A hollow sheet-steel column carries the upper body of a kiosk. Design the plate that closes its foot and bolts it to the base.

Datum: middle of the column's front, at the seat; y runs back. The column is 298 x 118 mm outside in 1.2 mm sheet, open at the back between returns 48 mm wide. That is its size at the seat; each flank leans in by 3 degrees as it rises. A groove in its front, 56 mm wide and 30 mm deep, takes another 1.2 mm of sheet on its inner side. The sheet ends 0.3 mm above the seat.

M6 bolts come up from the base at x ±104, y 16 and 102. Cables rise at x 0, y 73 through a grommet that needs a 38 mm way. The bolts at the column's top, x ±86, y 16 and 102, have 10 mm heads and are driven from below, straight through this plate.

Loads: 200 N down, 111 mm ahead of the column, with a 35 N forward pull 775 mm up. Indoors. 1,000 a year.

The two loads add up to 49 N m forward. Taken about the column's front edge, that pulls each rear bolt with about 242 N. The bolt sits 14.7 mm from the plate's rear edge, and its pull spreads over a strip about 40 mm wide there. The return starts at x 101, only 3 mm inboard of the bolt, so it holds just 23 mm of that strip. In 3 mm plate those 23 mm see about 103 MPa, below the 140 MPa at which the softest DC01 yields. I choose 3 mm DC01 steel, laser-cut and welded into the column. Since the sheet ends 0.3 mm higher, the plate takes the seat's load, not the sheet's edge.

The outline follows the inside of the column, with a notch for the groove and 0.1 mm for the seam at front, rear and notch. Two windows of 56 x 98 mm let the heads and driver of the upper bolts pass. They leave 8.7 mm of plate at front and rear. The 8.7 mm holes at the four foot bolts take press-in M6 nuts, so the bolts go in from below with nothing to hold inside the column.

The model, in build123d:

```python
"""Foot flange."""

from math import radians, tan
from build123d import *

THIN = 1.2
SEAM = 0.1  # gap at a welded edge
CLINCH_HOLE = {3: 4.2, 4: 5.4, 5: 6.4, 6: 8.7}


def grid(xs, ys):
    return [(x, y) for x in xs for y in ys]


def pair(half, middle=0):
    return middle - half, middle + half


COLUMN_W = 298
COLUMN_D = 118
COLUMN_TAPER = 3
GROOVE_W, GROOVE_D = 56, 30
FLANGE_T = 3
BOLT_ROWS = pair(43, COLUMN_D / 2)
FOOT_BOLTS = grid(pair(104), BOLT_ROWS)
FOOT_WINDOW = (56, 98)
WINDOW_X = 38
RISER_Y, RISER_D = 73, 38  # cable way


def slope(degrees):
    return tan(radians(degrees))


def column_half(z):
    return COLUMN_W / 2 - z * slope(COLUMN_TAPER)


def rounded(width, height, r, at=(0, 0)):
    with BuildSketch() as outline:
        with Locations(at):
            RectangleRounded(width, height, r)
    return outline.sketch


def holes(plane, d, points, depth=4):
    """Round holes that reach depth to both sides of the plane."""
    with BuildSketch(plane) as circles:
        with Locations(*points):
            Circle(d / 2)
    extrude(circles.sketch, amount=depth, both=True, mode=Mode.SUBTRACT)


def window(plane, outline, depth=4):
    extrude(plane * outline, amount=depth, both=True, mode=Mode.SUBTRACT)


z = FLANGE_T
hole = CLINCH_HOLE[6]
bolts = FOOT_BOLTS
opening = FOOT_WINDOW

play = THIN + SEAM
with BuildPart() as flange:
    with BuildSketch():
        add(rounded(2 * (column_half(z) - THIN), COLUMN_D - 2 * play, 2, (0, COLUMN_D / 2)))
        add(rounded(GROOVE_W + 2 * play, 2 * (GROOVE_D + play), 2 * THIN + SEAM), mode=Mode.SUBTRACT)
        corners = [v for v in vertices().group_by(Axis.Y)[0] if abs(v.X) < GROOVE_W]
        fillet(corners, 2)
    extrude(amount=FLANGE_T)
    holes(Plane.XY, hole, bolts)
    for x in pair(WINDOW_X + opening[0] / 2):
        window(Plane.XY, rounded(*opening, 5, (x, COLUMN_D / 2)))
    holes(Plane.XY, RISER_D, [(0, RISER_Y)])

result = flange.part
```
